Background: a thin sensor lead leaves the dry motor room of a welding robot's wrist through a large hole that faces the torch. The hole must be shut round the lead.

- Hole: Ø50 mm, smooth, 16 mm long, in a metal wall.
- Lead: 2.3 mm thick, on the hole's axis. Its plug is already fitted and far thicker than the lead.
- Keeps out spatter, grinding dust and stray oil, at up to about 60 °C.
- Holds the lead still in the hole while its free end bends with the wrist.
- Goes in and out by hand when the lead is changed, without tools or adhesive.
- 300 a year.

A rubber disc that holds itself by its own squeeze needs neither screw nor glue. I make it Ø50.6 for the Ø50 hole. At 5 mm thick it stands square in the bore and takes up less than a third of its length.

The plug can't pass a 2.3 mm hole, so a slit runs from the centre to the rim and the disc is slipped over the lead sideways. The slit is 0.4 mm wide as cut. Pressing the disc in takes about 1.9 mm off its circumference, which closes the slit and grips the lead.

NBR withstands the oil. The shape is flat, so it is laser cut from sheet; a mould would cost more than a year's supply of 300.

CAD program (FreeCAD, mm):

```python
"""Wrist grommet."""

import FreeCAD as App
import Part
from FreeCAD import Vector

GROMMET_SHEET, GROMMET_OVER, GROMMET_SLIT = 5, 0.6, 0.4  # a grommet's slit closes as it is pressed in
PASSAGE = 50  # diameter of the hole that the disc shuts
WRIST_LEAD = 2.3

seat = PASSAGE
hole = WRIST_LEAD

grommet = Part.makeCylinder((seat + GROMMET_OVER) / 2, GROMMET_SHEET)
grommet = grommet.cut(Part.makeCylinder(hole / 2, GROMMET_SHEET))
grommet = grommet.cut(Part.makeBox(seat, GROMMET_SLIT, GROMMET_SHEET, Vector(0, -GROMMET_SLIT / 2, 0)))

result = grommet
Part.show(result)
```
